The cover closes a plug-in relay, keeps out a 1 mm wire and lets an electrician see the contacts. It sits on a base 35 mm square whose round rim is 32.4 mm across and 1 mm high; 2.5 mm holes at two opposite corners of a 30.2 mm square take 2.2 mm tapping screws that reach 6 mm beyond the base's face. Measured from that face and the central axis, the mechanism is 45.1 mm high; it reaches 15.9 mm toward each side in the first 8 mm and 15.6 mm above that, but only 18.8 mm toward the corners. Neighbouring relays limit the outside to 39 mm square and 54 mm high, the relay is pulled from its socket by the cover with up to 100 N, and 200,000 are needed a year.

Clear polycarbonate shows the contacts and is tough enough to be pulled on. It is injection moulded in one piece, 35 mm square and 47.5 mm high, with 1.3 mm side walls and 0.55° of draft inside and out.

The screws need solid corners, but the core must draw out of the mouth, so the inside keeps those corners for its whole height. Above an 8.3 mm skirt I therefore scoop the outside corners away with 3.7 mm flutes. That leaves 1.9 mm of wall where there would be thick columns.

All four corners have a 1.9 mm pilot, 7 mm deep, so the cover fits at any quarter turn. At 100 N each of the two screws takes 50 N.

For the first 7 mm the walls are 0.1 mm thinner. This opens the mouth to 32.6 mm and leaves 0.1 mm a side around the rim. The inside is 46 mm deep, 0.9 mm more than the mechanism.

CAD program (CadQuery, mm):

```python
"""Cover."""

import cadquery as cq

BODY, CORNER_R = 35, 2.5
LONG_DRAFT = 0.55
SCREW_PITCH = 30.2
PILOT_D = 1.9
PILOT_DEPTH = 7
COVER_L, WALL, END_R = 47.5, 1.3, 1.3
FLUTE_R, FLUTE_WALL, LIP_R, SKIRT_L = 3.7, 1.9, 1.8, 8.3
MOUTH_L, MOUTH_STEP = 7, 0.1
PANEL_INSET, PANEL_DEPTH = 2.8, 0.2


def fluted(inset, flute_inset, lip_r):
    """The cover's section, so far inside its skin."""
    return (
        cq.Sketch()
        .rect(BODY - 2 * inset, BODY - 2 * inset)
        .rarray(BODY, BODY, 2, 2)
        .circle(FLUTE_R + flute_inset, mode="s")
        .reset()
        .vertices()
        .fillet(lip_r)
    )


def cored(z, spots, d, depth):
    """Holes in a moulding, from the face at z, with the draft of their core pins."""
    return (
        cq.Workplane("XY", origin=(0, 0, z))
        .pushPoints(spots)
        .circle(d / 2)
        .extrude(depth, taper=LONG_DRAFT)
    )


skirt = (
    cq.Workplane("XY")
    .placeSketch(cq.Sketch().rect(BODY, BODY).vertices().fillet(CORNER_R))
    .extrude(SKIRT_L, taper=LONG_DRAFT)
)
cavity = (
    cq.Workplane("XY")
    .placeSketch(fluted(WALL, FLUTE_WALL, LIP_R / 2))
    .extrude(COVER_L - PANEL_DEPTH - WALL, taper=LONG_DRAFT)
)
mouth = (
    cq.Workplane("XY")
    .placeSketch(fluted(WALL - MOUTH_STEP, FLUTE_WALL - MOUTH_STEP, LIP_R / 2))
    .extrude(MOUTH_L, taper=LONG_DRAFT)
)
panel = (
    cq.Workplane("XY", origin=(0, 0, COVER_L))
    .placeSketch(fluted(PANEL_INSET, PANEL_INSET, LIP_R / 2))
    .extrude(-PANEL_DEPTH)
)
screws = [(x * SCREW_PITCH / 2, y * SCREW_PITCH / 2) for x in (-1, 1) for y in (-1, 1)]

cover = (
    cq.Workplane("XY")
    .placeSketch(fluted(0, 0, LIP_R))
    .extrude(COVER_L, taper=LONG_DRAFT)
    .faces(">Z")
    .edges()
    .fillet(END_R)
    .union(skirt)
    .cut(cavity)
    .cut(mouth)
    .cut(cored(0, screws, PILOT_D, PILOT_DEPTH))
    .cut(panel)
)

result = cover
```
